- A dry case for a lithium pack that is changed on the quay and works at 300 m, 3.0 MPa.
- Datum: tube axis; z = 0 at mid-length, forward positive.
- Pack: 49.2 mm across, 273 long.
- End caps: spigots 51.9 mm across and 22 long, each with two O-rings, 11.5 and 17.5 mm in from the tube's end. Nearer the end, at 4.5 mm, a groove in the spigot takes set screws from outside.
- The caps' shoulders press on the tube's ends with 8 kN at depth. Inside, a valve opens at 0.7 bar.
- Vehicle: the tube slides through plastic frames with 59 mm holes. A ring with three M3 set screws, centred on z 93, must find a hold on it.
- Length over the ends: 330 mm at most.
- Sea water, daily handling.
- 100 a year.

Drawn 6061 tube, 58 × 4 mm and 320 long, needs turning only where something seals or locks. Its 50 mm bore passes the pack.

At each end a 52 mm sealing bore leaves 3 mm of wall, which sees 3.0 × 29/3 = 29 MPa. The end face, about 330 mm², takes the caps' 8 kN at 24 MPa. The last 6.5 mm are opened to 53.6 mm, with a lead-in of about 18°, so the O-rings pass the lock screws' holes without touching them.

Two M3 threads at each end hold a cap against pressure from inside only: 0.07 × π × 26² = 149 N, or 75 N a screw. They lie outside the seals, so they can't leak.

A groove 1 mm deep at z 93 gives the ring's screws a positive stop. Hard anodising resists the sea and the sliding.

The model, in CadQuery:

```python
"""Battery tube."""

import cadquery as cq

FRAME_T = 12
MAIN_Y = 75
BATTERY_Y = 8
BATTERY_R = 29
BATTERY_BORE_R = 25
BATTERY_L = 320
PLUG_R = 26
PLUG_L = 22
PLUG_GROOVES = [(-4.5, 22.8), (-11.5, 24), (-17.5, 24)]
LOCK_RELIEF = 6.5  # the seals pass clear of the lock screws' holes
STOP_PROUD = 8
STOP_GROOVE_R = 28
STOP_GROOVE_W = 3.3
STOP_END = BATTERY_Y + MAIN_Y + FRAME_T / 2 + STOP_PROUD  # along a battery, from its middle


def tube(outside, bore, seat, seat_l, length, relief):
    """A tube about z = 0 with a sealing bore and an 18 degree lead-in at each end, behind a relief."""
    z = length / 2
    end = [
        (bore, z - seat_l - 1),
        (seat, z - seat_l),
        (seat, z - relief - 2.5),
        (seat + 0.8, z - relief),
        (seat + 0.8, z),
        (outside - 0.3, z),
        (outside, z - 0.3),
    ]
    section = end + [(r, -h) for r, h in reversed(end)]
    return cq.Workplane("XZ").polyline(section).close().revolve(360, (0, 0, 0), (0, 1, 0))


STOP_SCREW_Z = STOP_END - STOP_PROUD / 2
LOCK_Z = BATTERY_L / 2 + PLUG_GROOVES[0][0]

stop_groove = (
    cq.Workplane("XY", origin=(0, 0, STOP_SCREW_Z - STOP_GROOVE_W / 2))
    .circle(BATTERY_R + 1)
    .circle(STOP_GROOVE_R)
    .extrude(STOP_GROOVE_W)
)
lock_holes = (
    cq.Workplane("XZ")
    .pushPoints([(0, LOCK_Z), (0, -LOCK_Z)])
    .circle(3 / 2)
    .extrude(BATTERY_R + 1, both=True)
)

result = (
    tube(BATTERY_R, BATTERY_BORE_R, PLUG_R, PLUG_L + 1, BATTERY_L, LOCK_RELIEF)
    .cut(stop_groove)
    .cut(lock_holes)
)
```
